- Filter panel for the rear wall of a pool robot's debris basket. Water flows outward through it.
- It lies on the inner face of a moulded PP lattice and must be joined to it without gaps.
- Heights are from the basket's lower edge. The windows reach from 12 to 94 mm, and sideways to 106 mm from the middle at the foot and 103 mm at the top.
- The wall is flat to 110.3 mm from the middle at 6 mm height, and to 107.2 mm at 99 mm. Beyond that the corners curve.
- The door's rim stands inside the wall up to 4 mm; the roof meets the wall at 105 mm.
- Keep back grit of 0.2 mm. About 2 m³/h passes here; clogged, it bears 20 mbar.
- Chlorinated or salt water; rinsed with a hose.
- 30,000 a year.

Grit of 0.2 mm calls for openings just below that, so the panel is polyester cloth of 180 micron, 0.3 mm thick. Polyester melts far above PP: when the panel is welded on, the lattice flows into the cloth and the openings stay true.

The outline is a trapezoid that follows the leaning side walls: about 220 mm wide at the foot, 214 mm at the top and 93 mm high. It stops 0.3 mm before the corners begin to curve, because cloth that climbs a corner would lift at the weld. That leaves at least 3.5 mm to weld beside the windows, 6 mm below them and 5 mm above. The lower edge clears the door's rim by 2 mm.

Lying inside the lattice, the cloth is pressed onto its bars by the flow. On the largest window, 50 × 52 mm, 20 mbar is about 5 N. A steel-rule die cuts the four straight edges.

The model, in build123d:

```python
"""Rear mesh, drawn flat. The origin is its lower left corner, seen from inside the basket, 6 mm above the basket's lower edge;
y runs up the wall, and z into the basket. The functions count z from the pool's floor: there the basket's lower edge is at BASKET_Z."""

from functools import cache
from math import cos, radians, tan
from build123d import *

WALL = 2.5
BASKET_X, BASKET_Y, BASKET_Z, BASKET_CORNER = (43, 157), 119.5, 36, 9
BASKET_TOP, BASKET_TOP_X, BASKET_TOP_Y, BASKET_SLOPE_X, BASKET_SLOPE = 187, (48, 154.5), 114.5, 68, 27
MESH_T = 0.3


def slope(angle):
    return tan(radians(angle))


def basket_at(z, inset=0):
    """Front, rear and side of the basket at height z."""
    f = (z - BASKET_Z) / (BASKET_TOP - BASKET_Z)
    mix = lambda a, b: a + (b - a) * f
    return mix(BASKET_X[0], BASKET_TOP_X[0]) + inset, mix(BASKET_X[1], BASKET_TOP_X[1]) - inset, mix(BASKET_Y, BASKET_TOP_Y) - inset


def roof_at(x, inset=0):
    return BASKET_TOP - (x - BASKET_SLOPE_X) * slope(BASKET_SLOPE) - inset / cos(radians(BASKET_SLOPE))


FRONT_TOP = BASKET_TOP - 9
REAR_TOP = 130


@cache
def mesh_panel(which):
    """The plane of a mesh panel on the frame's inner face, and its outline in that plane."""
    edge, low = BASKET_CORNER + 0.3, BASKET_Z + 6
    front, rear, side = (lambda z, k=k: basket_at(z, WALL)[k] for k in range(3))
    half = lambda z: basket_at(z, edge)[2]
    if which == "roof":
        corners = [(x, s * half(roof_at(x)), roof_at(x, WALL)) for s, x in ((1, 72), (1, 149), (-1, 149), (-1, 72))]
    elif which in ("front", "rear"):
        wall, top, way = (front, FRONT_TOP + 4, 1) if which == "front" else (rear, REAR_TOP + 5, -1)
        corners = [(wall(z), way * s * half(z), z) for s, z in ((-1, low), (1, low), (1, top), (-1, top))]
    else:
        a, b = basket_at(182, edge)[0], basket_at(138, edge)[1]
        corners = [(x, which * side(z), z)
                   for x, z in ((basket_at(low, edge)[0], low), (basket_at(low, edge)[1], low), (b, roof_at(b, 3.5)),
                                (BASKET_SLOPE_X, roof_at(BASKET_SLOPE_X, 3.5)), (a, roof_at(BASKET_SLOPE_X, 3.5)))]
    p = [Vector(c) for c in corners]
    plane = Plane(p[0], x_dir=p[1] - p[0], z_dir=(p[1] - p[0]).cross(p[2] - p[0]))
    return plane, [(round(v.X, 1), round(v.Y, 1)) for v in map(plane.to_local_coords, p)]


which = "rear"

with BuildPart() as mesh:
    with BuildSketch():
        Polygon(*mesh_panel(which)[1], align=None)
    extrude(amount=MESH_T)

result = mesh.part
```
